Between a robot's shoulder and upper arm sits a drive that twists the arm. Design its housing, which also joins it to the arm's beam. 60 a year, two per robot.

z = 0 is the drive's output face, on the twist axis; the arm runs toward negative z. The drive's 92 mm flange rests at z = -17. Its body is 78 mm across, and its plugs end at z = -80, with cables looping behind them. It brings eight M3 screws on an 85 mm circle, the first at 22.5 degrees, and a 3 mm dowel on the same circle at 165 degrees.

The beam's top is at z = -116. It is 28 mm thick in y, runs from x = -43 to 45, and has four M6 threads at x = ±32, y = ±8. A 5 mm cable enters it at x = 10, y = 0.

Loads: 200 Nm of twist at peak and about 120 Nm of bending. The arm's weight matters.

It starts as a tube, so I turn it from 6061 and mill the rest. At the drive it is 92 mm round like the flange; from z = -50 flats lead over to a 90 x 84 mm end that suits the beam.

The bore is 78 mm down to z = -108, which gives the cables 28 mm behind the plugs. Between the flange screws the wall is hollowed to about 2 mm, with a boss left at each thread and at the dowel. Even there, 120 Nm of bending gives only about 10 MPa.

The end is 8 mm thick and carries four M6 screws, put in through the bore before the drive. They sit 33 mm off the axis. With 16 kN each and a friction of 0.1 they would hold about 210 Nm, little more than the 200 needed. But 16 kN on the 44 mm² under a head is about 360 MPa, and 6061 yields at about 275. It bears some 12 kN a screw, which holds only about 160 Nm, so the screws alone fall 40 Nm short. Two hardened 4 x 16 mm dowels therefore stand between them at x = ±32, y = 0, 8 mm deep in the end and in the beam. These carry the 200 Nm even alone, with 3.1 kN each and about 100 MPa on the aluminium. They are pressed into the beam, whose designer I ask for two reamed holes, 8 mm deep, at the same places; the housing's own reamed holes slide over them. The screws must still be tightened with care, to 12 kN. Openings in the end pass the cable and save weight.

The part in CadQuery (millimetres):

```python
"""Arm housing."""

import math
import cadquery as cq

DOWEL_SLIP = 4.03
SEAT_DOWEL_SLIP = 3.03
SEAT_DOWEL_ANGLE, SEAT_DOWEL_DEPTH = 165, 6  # it stands beside a screw in a drive's flange, and shares the torque into the link with the screws


def polar(radius, angle):
    return radius * math.cos(math.radians(angle)), radius * math.sin(math.radians(angle))


# The drive
FLANGE, BODY, SEAT = 92, 78, 17
MOUNT_CIRCLE, MOUNT_COUNT = 85, 8
MOUNT_M, MOUNT_PITCH = 3, 0.5
MOUNT_THREAD = 6.5  # how far the screws reach into the housing

# The housing
SEAM, ROUND_TO, END = -40, -50, -116
SQUARE = (90, 84)
CONE = 108
GRIP = 8
ARM_BOLT_CLEARANCE = 6.6
ARM_BOLT_SPOTS = [(32, 8), (-32, 8), (-32, -8), (32, -8)]
ARM_DOWEL_SPOTS = [(-32, 0), (32, 0)]  # 4 x 16 dowels, pressed into the beam, carry the twist that the screws' friction can't


def level(z):
    return cq.Workplane("XY", origin=(0, 0, z))


def relieved(body, outside, depth):
    """Hollows the wall of a drive's bore between the threads. The boss beside a dowel is drawn out to take it."""
    radius, boss, step = (MOUNT_CIRCLE + 1) / 2, 9.5, 360 / MOUNT_COUNT
    screw_angle = 157.5
    screw, dowel = polar(radius, screw_angle), polar(radius, SEAT_DOWEL_ANGLE)
    middle = ((screw[0] + dowel[0]) / 2, (screw[1] + dowel[1]) / 2)
    floor = level(-SEAT - depth)
    bosses = floor.polarArray(radius, screw_angle + step, step, MOUNT_COUNT - 1, fill=False).circle(boss / 2).extrude(depth)
    drawn_out = (
        floor.center(*middle)
        .slot2D(math.dist(screw, dowel) + boss, boss, (screw_angle + SEAT_DOWEL_ANGLE) / 2 + 90)
        .extrude(depth)
    )
    pocket = floor.circle(outside / 2).extrude(depth).cut(bosses).cut(drawn_out)

    def sharp(edge):
        c = edge.Center()
        return abs(math.hypot(c.x, c.y) - outside / 2) < 1e-3 and abs(c.y) > 1

    return body.cut(pocket.edges("|Z").filter(sharp).fillet(5.5))


def twist_housing():
    """Round at the drive's flange, square at the far end."""
    body = (
        cq.Workplane("XZ")
        .polyline([
            (0, END), (0, END + GRIP), (BODY / 2, END + GRIP),
            (BODY / 2, -SEAT - 0.5), (BODY / 2 + 0.5, -SEAT),
            (FLANGE / 2, -SEAT), (FLANGE / 2, ROUND_TO), (CONE / 2, END),
        ])
        .close()
        .revolve()
    )
    body = body.cut(level(SEAM).circle((FLANGE + 1) / 2).circle((FLANGE - 0.7) / 2).extrude(1))

    # Four flats, which lean out until they clear the round flange
    top, rise = FLANGE / 2 + 0.2, ROUND_TO - END
    for plane, width in zip(("XZ", "YZ"), SQUARE):
        half = width / 2
        low, high = 2 * half - top, 2 * top - half
        body = body.intersect(
            cq.Workplane(plane)
            .polyline([(-low, END - rise), (low, END - rise), (high, ROUND_TO + rise), (-high, ROUND_TO + rise)])
            .close()
            .extrude(CONE, both=True)
        )

    # Blind threads for the drive's screws
    threads = level(-SEAT).polarArray(MOUNT_CIRCLE / 2, 180 / MOUNT_COUNT, 360, MOUNT_COUNT)
    body = body.cut(threads.circle(MOUNT_M / 2).extrude(-MOUNT_THREAD - 2 * MOUNT_PITCH))
    body = body.cut(threads.circle((MOUNT_M - MOUNT_PITCH) / 2).extrude(-MOUNT_THREAD - 4 * MOUNT_PITCH))

    dowel = level(-SEAT).center(*polar(MOUNT_CIRCLE / 2, SEAT_DOWEL_ANGLE))
    return body.cut(dowel.circle(SEAT_DOWEL_SLIP / 2).extrude(-SEAT_DOWEL_DEPTH))


part = twist_housing()

# Opening in the far end
part = part.cut(level(END).rect(44, 60).extrude(-END).edges("|Z").fillet(14))

# Pockets on both sides of the screws
pockets = (
    level(END)
    .pushPoints([(0, -28.25), (0, 28.25)])
    .rect(100, 22.5)
    .extrude(50)
    .intersect(level(END).circle(45).extrude(50))
    .edges("|Z")
    .fillet(6.5)
)
part = part.cut(pockets)

part = relieved(part, FLANGE - 4, 44)
part = part.cut(level(END).pushPoints(ARM_BOLT_SPOTS).circle(ARM_BOLT_CLEARANCE / 2).extrude(GRIP))
part = part.cut(level(END).pushPoints(ARM_DOWEL_SPOTS).circle(DOWEL_SLIP / 2).extrude(GRIP))  # reamed

result = part
```
